Design the stub axle that carries an end wheel of a pipe crawler and turns it at 40 rpm with up to 1.46 N m. Outward from the hull's centre plane it meets a motor's flank at 12.25 mm, a gear of 8 mm bore with a 2 mm keyway (13.2 to 19.4, held by a circlip bearing at 14.1), a bearing of 15 mm bore (19.4 to 32.4), a rubber gas seal for a 17 mm shaft near 34.5, a thrust washer 17.2 x 22 x 1 from 36.2, a lip seal for 22 mm up to 40.2, and a wheel with a 12 mm hexagon seated at 40.6 under an M6 screw, its washer at 44.5. Recovery loads the wheel at 40.6, 27 mm off the axis, with 1150 N radially and 1600 N inward; the outer end stands in sewage, and 240 are made a year.

The diameters step up from the gear to the collar, so gear, bearing and gas seal all go on from the inner end. The 22 mm collar does three jobs: lip seal track, face for the thrust washer, and shoulder for the wheel.

It is turned from 316 for the sewage. Seats and seal tracks are ground, and the tracks hard chromed, because grit under a lip cuts bare stainless.

The recovery load bends it with 1600 × 27 = 43 N m at the wheel's seat and 34 N m at the bearing's outer face, where a 15 mm shaft sees about 102 MPa. At the seat the screw clamps the wheel to the collar, which takes the tilt. With a loose screw the hexagon alone would see 200 to 250 MPa, about its yield, so the screw must be locked.

The hexagon stops at 44.2, 0.3 short of the washer, so that the wheel is clamped. The inner end stops at 12.6, 0.35 clear of the motor.

The part in build123d (millimetres):

```python
"""Axle."""

from build123d import *

EDGE = 0.3  # edge break and lead-in
PITCH = {2.5: 0.45, 3: 0.5, 4: 0.7, 5: 0.8, 6: 1}
AXLE_TAP = (6, 10.5, 13, 8)
SLIP = 0.02  # comes off a shaft that slides into its bore
RUNNING = 0.04  # comes off one that turns in it, or is put on by hand
BEARING = (15, 32, 13)  # 3002, two rows back to back for the wheel's load and its tilting moment; on a k5 journal in an H7 seat
BEARING_STATION = 19.4  # its inner face
WEB_STATION = BEARING_STATION + BEARING[2]
LIP_STATION = 36.2  # outer face of the seal cover's web, the wall that the thrust washer bears on
GEAR_BORE = 8
PRESSURE_TRACK, LIP_TRACK = 17, 22  # the two seals run here, on hard chrome
THRUST_WASHER = (PRESSURE_TRACK + 0.2, LIP_TRACK, 1)  # between the axle's collar and that web; it takes the push of a pipe's wall on the wheel
COLLAR_STATION = LIP_STATION + THRUST_WASHER[2]
HEXAGON = 12  # across flats; it drives the wheel
HEXAGON_CORNERS = 13.6
SEAT_STATION = 40.6
AXLE_END = 44.2  # short of the washer and of the screw's head, so that the hub is clamped
KEY = 2  # DIN 6885
KEY_SEAT = KEY - 0.02  # P9, so that the key stays in the axle
KEY_FLOOR = GEAR_BORE / 2 - 1.2  # from the axis
SHORT_KEY, LONG_KEY = 6, 12
GEAR_KEY_END = 20.4  # station
JOURNAL_START = GEAR_KEY_END + 0.1  # short of the bearing's face, so that the gear bears on the ring
CLIP_EDGE = 0.6  # shaft beyond a circlip's groove
AXLE_CLIP = dict(groove=7.6, slot=0.9, thick=0.8, lug=3.2, back=1.5, gap=1.8)  # DIN 471 8 x 0.8
GEAR_STATION = 13.2
AXLE_GEAR_RECESS = (16, 0.9)  # takes the circlip
CROWN_STATION = 8.1  # inner face of the bevel wheel, which only the middle wheels' drive axle carries
DOWN = (Align.CENTER, Align.CENTER, Align.MAX)


def corners(rows):
    """The (radius, height) corners of a turned outline, from rows (diameter, height) or (diameter, height, chamfer)."""
    plain = [Vector(row[0] / 2, row[1]) for row in rows]
    points = []
    for k, (row, at) in enumerate(zip(rows, plain)):
        neighbours = (plain[k - 1], plain[(k + 1) % len(plain)])
        points += [at + (other - at).normalized() * row[2] for other in neighbours] if len(row) > 2 else [at]
    return [(point.X, point.Y) for point in points]


def half_section(rows):
    with BuildSketch(Plane.XZ) as section:
        with BuildLine():
            Polyline(corners(rows), close=True)
        make_face()
    return section.sketch


def groove(diameter, bottom, start, width):
    """Rows of a square groove; a negative width where the outline runs downward."""
    return [(diameter, start), (bottom, start), (bottom, start + width), (diameter, start + width)]


def tapped_hole(size, thread_depth, core_depth, mouth):
    Cylinder(size / 2, thread_depth, align=DOWN, mode=Mode.SUBTRACT)
    Cylinder((size - PITCH[size]) / 2, core_depth, align=DOWN, mode=Mode.SUBTRACT)
    if mouth > size:
        countersink(size, mouth)


def countersink(hole, mouth):
    Cone(hole / 2, mouth / 2, (mouth - hole) / 2, align=DOWN, mode=Mode.SUBTRACT)


def hexagon(across):
    with BuildSketch() as section:
        RegularPolygon(across / 2, 6, major_radius=False)
    return section.sketch


def six_flats(across, diameter, start, end):
    """Cuts the end of a shaft down to a hexagon."""
    with BuildSketch(Plane.XY.offset(start)) as waste:
        Circle(diameter / 2)
        add(hexagon(across), mode=Mode.SUBTRACT)
    extrude(waste.sketch, amount=end - start, mode=Mode.SUBTRACT)


AXLE_CLIP_STATION = GEAR_STATION + AXLE_GEAR_RECESS[1]  # the face that the circlip bears on
AXLE_KINDS = {"axle": (AXLE_CLIP_STATION, SHORT_KEY), "drive axle": (CROWN_STATION, LONG_KEY)}


def axle_rows(clip_station):
    gear_seat, slot = GEAR_BORE - SLIP, AXLE_CLIP["slot"]
    start = clip_station - slot - CLIP_EDGE
    return [
        (0, start), (gear_seat, start, 0.2), *groove(gear_seat, AXLE_CLIP["groove"], clip_station - slot, slot),
        (gear_seat, JOURNAL_START), (BEARING[0], JOURNAL_START, EDGE), (BEARING[0], WEB_STATION),
        (PRESSURE_TRACK, WEB_STATION, EDGE), (PRESSURE_TRACK, COLLAR_STATION),
        (LIP_TRACK, COLLAR_STATION), (LIP_TRACK, SEAT_STATION, EDGE),  # the lip goes on over a fitting sleeve
        (HEXAGON_CORNERS, SEAT_STATION), (HEXAGON_CORNERS, AXLE_END, 0.7), (0, AXLE_END),
    ]


def stub_axle(clip_station, key_length):
    with BuildPart() as axle:
        revolve(half_section(axle_rows(clip_station)), Axis.Z)
        with Locations((0, 0, AXLE_END)):
            tapped_hole(*AXLE_TAP)
        six_flats(HEXAGON - RUNNING, LIP_TRACK, SEAT_STATION, AXLE_END)
        with BuildSketch(Plane.YZ.offset(KEY_FLOOR)):
            with Locations((0, GEAR_KEY_END - key_length / 2)):
                SlotOverall(key_length, KEY_SEAT, rotation=90)
        extrude(amount=KEY, mode=Mode.SUBTRACT)
    return axle.part


result = stub_axle(*AXLE_KINDS['axle'])
```
